A small servo's crank holds a motor's gears in mesh through this link, which runs from a 3.62 mm brass journal to a 2.4 mm bronze sleeve, 1.6 mm long, on the crank; in mesh their centres are 26.37 mm apart. There it must pull with about 23 N, although the printed frame yields by some 0.2 mm under that load and scatters by a tenth or two from one robot to the next. To release the gears the crank passes its dead centre, only 0.03 mm further out, and then pushes the link back, in an open and dusty place; twelve a year are needed.

A straight link would be far too stiff. A strip of 0.8 × 1.2 mm gives about 7,000 N/mm, so only the frame would yield, at about 130 N/mm. A tenth of a millimetre of scatter would then change the pull by 13 N, and two tenths by more than the whole 23 N. I bow the strip by 4.6 mm, which brings it down to about 70 N/mm, or 45 N/mm together with the frame, and the same tenth then costs about 5 N. Two tenths could still take 9 N and leave 14 N, while the gears' teeth push back with 14.5 N. So once the link is fitted, its bow is bent a little more or less until it pulls with 23 N.

The eyes are 25.78 mm apart when free. After 0.09 mm of play in the eyes, that is 0.5 mm short. The frame takes up nearly 0.2 mm, and the remaining 0.33 mm gives 23 N. The bow's middle then sees 23 × 4.6/0.192 = 550 MPa, which hard 301 strip bears without taking a set.

The outline is laser-cut flat from 0.8 mm strip, and the 3.7 and 2.5 mm eyes are drilled in a jig that sets their distance. The rings round them are over 1 mm wide, and 0.8 mm fillets lead into the bow. It is painted white but for the eyes.

CAD program (CadQuery, mm):

```python
"""Push rod."""

import math
import cadquery as cq

PIVOT = (-7, 13.5)
LEAN = 19.5  # of the motor
CRADLE_PIVOT, CRADLE_BAR = (-6, 24), (13.5, 24)  # from the motor's axis
BAR_JOURNAL = 3.7
BAR_PLAY = 0.08
SERVO_AXIS = (31, 9.2)
CRANK = 4
CRANK_EYE = 2.5
CRANK_OVER = 8  # past dead centre in mesh, where the rod draws the crank on to its stop
PIN_D = 2.4
ROD_T = 0.8
ROD_W = 1.2
ROD_BOW, ROD_STRETCH = 4.6, 0.5  # it is a spring of 70 N/mm, and so much shorter than it sits


def polar(r, angle, centre=(0, 0)):
    return centre[0] + r * math.cos(math.radians(angle)), centre[1] + r * math.sin(math.radians(angle))


def heading(start, end):
    return math.degrees(math.atan2(end[1] - start[1], end[0] - start[0]))


def turned(point, angle, centre=(0, 0)):
    return polar(math.hypot(*point), heading((0, 0), point) + angle, centre)


MOTOR_AXIS = turned(CRADLE_PIVOT, LEAN + 180, PIVOT)
BAR_AXIS = turned(CRADLE_BAR, LEAN, MOTOR_AXIS)
CRANK_ANGLE = heading(BAR_AXIS, SERVO_AXIS) - CRANK_OVER
CRANK_PIN = polar(CRANK, CRANK_ANGLE, SERVO_AXIS)
ROD_L = math.dist(BAR_AXIS, CRANK_PIN) - ROD_STRETCH - (BAR_PLAY + CRANK_EYE - PIN_D) / 2  # free


def rod_blank():
    """Two eyes and a bow, which dips toward the frame."""
    bow_r = ((ROD_L / 2) ** 2 + ROD_BOW**2) / (2 * ROD_BOW)
    centre = (ROD_L / 2, bow_r - ROD_BOW)
    start, end = heading(centre, (0, 0)), heading(centre, (ROD_L, 0))
    outer, inner = bow_r + ROD_W / 2, bow_r - ROD_W / 2
    bow = (
        cq.Workplane("XY")
        .moveTo(*polar(outer, start, centre))
        .threePointArc(polar(outer, -90, centre), polar(outer, end, centre))
        .lineTo(*polar(inner, end, centre))
        .threePointArc(polar(inner, -90, centre), polar(inner, start, centre))
        .close()
        .extrude(ROD_T)
    )
    return (
        cq.Workplane("XY")
        .circle(3.1)
        .extrude(ROD_T)
        .union(bow)
        .union(cq.Workplane("XY").center(ROD_L, 0).circle(2.3).extrude(ROD_T))
        .edges("|Z")
        .filter(lambda e: e.Center().y < -0.1)
        .fillet(0.8)
    )


result = (
    rod_blank()
    .faces(">Z")
    .workplane(origin=(0, 0, 0))
    .pushPoints([(0, 0)])
    .hole(BAR_JOURNAL)
    .pushPoints([(ROD_L, 0)])
    .hole(CRANK_EYE)
)
```
